Locking a rotary table takes 6.5 N m on each of two clamp screws, by hand and without tools.

- The screw's head has an M10 cross hole, threaded for 14 mm. The lever seats in a 12 mm counterbore, 2.5 mm deep, 7 mm from the screw's axis.
- The hand gives 100 N, at worst right at the tip.
- The lever's axis lies 12.5 mm below the table's work face when tight and 12 mm when loose, and nothing may rise above that face.
- It is pulled tight and knocked loose many times a day, with coolant about.
- It must not work loose in the head.
- Quantity: 1,200 a year.

For 6.5 N m from 100 N, the hand must pull 65 mm from the screw's axis. A 71 mm grip starting at 7 mm ends at 78 mm, so a pull near its end acts about there.

The grip swells from 11.5 mm, which enters the counterbore, to 17 mm. Half of that is 8.5 mm, so it stays at least 3.5 mm below the work face. The neck runs straight at 11.5 mm for its first 3 mm, and so passes the counterbore's mouth, 2.5 mm out, with 0.25 mm to spare all round. A grip that swells right from the shoulder is already 12.04 mm thick there, and touches the edge 0.2 mm before the shoulder seats.

An M10 stud, 15.5 mm long, screws in until the neck's shoulder seats. That alone won't keep it tight: a smooth round grip is only screwed home by hand, and the daily knocks would work it loose. Medium-strength threadlocker must go on the clean, dry thread when the lever is fitted. A relief 3 mm wide and 8 mm in diameter lets the thread end cleanly. It is also the weakest place: 100 N at the tip gives 100 × 74 / 50.3 = 147 MPa at its inner end, which C45 carries. Grip and stud are turned as one piece and chromed, so there is no joint between them to loosen.

CAD program (CadQuery, mm):

```python
"""Clamp lever."""

import cadquery as cq

STUD_M = 10
STUD_L = 15.5
STUD_RELIEF = 8
RELIEF_W = 3
LEVER_L = 71
LEVER_D = 17
LEVER_NECK = 11.5
NECK_L = 3  # straight, to clear the mouth of the 2.5 mm deep counterbore


def grip_section(neck, d, length):
    """A grip that swells from its straight neck in one arc, and then runs straight."""
    return (
        cq.Workplane("XZ")
        .lineTo(0, length)
        .lineTo(d / 2 - 1, length)
        .lineTo(d / 2, length - 1)
        .lineTo(d / 2, 0.7 * length)
        .tangentArcPoint((neck / 2, NECK_L), relative=False)
        .lineTo(neck / 2, 0)
        .close()
    )


def stud_section(d, length, relief=None, lead=1):
    """A shank below z = 0, with a thread relief under the shoulder if its diameter is given."""
    neck = [(d / 2, -RELIEF_W), (relief / 2, -RELIEF_W), (relief / 2, 0)] if relief else [(d / 2, 0)]
    return (
        cq.Workplane("XZ")
        .polyline([(0, -length), (d / 2 - lead, -length), (d / 2, lead - length), *neck, (0, 0)])
        .close()
    )


grip = grip_section(LEVER_NECK, LEVER_D, LEVER_L).revolve(360, (0, 0, 0), (0, 1, 0))
stud = stud_section(STUD_M, STUD_L, STUD_RELIEF).revolve(360, (0, 0, 0), (0, 1, 0))

result = grip.union(stud)
```
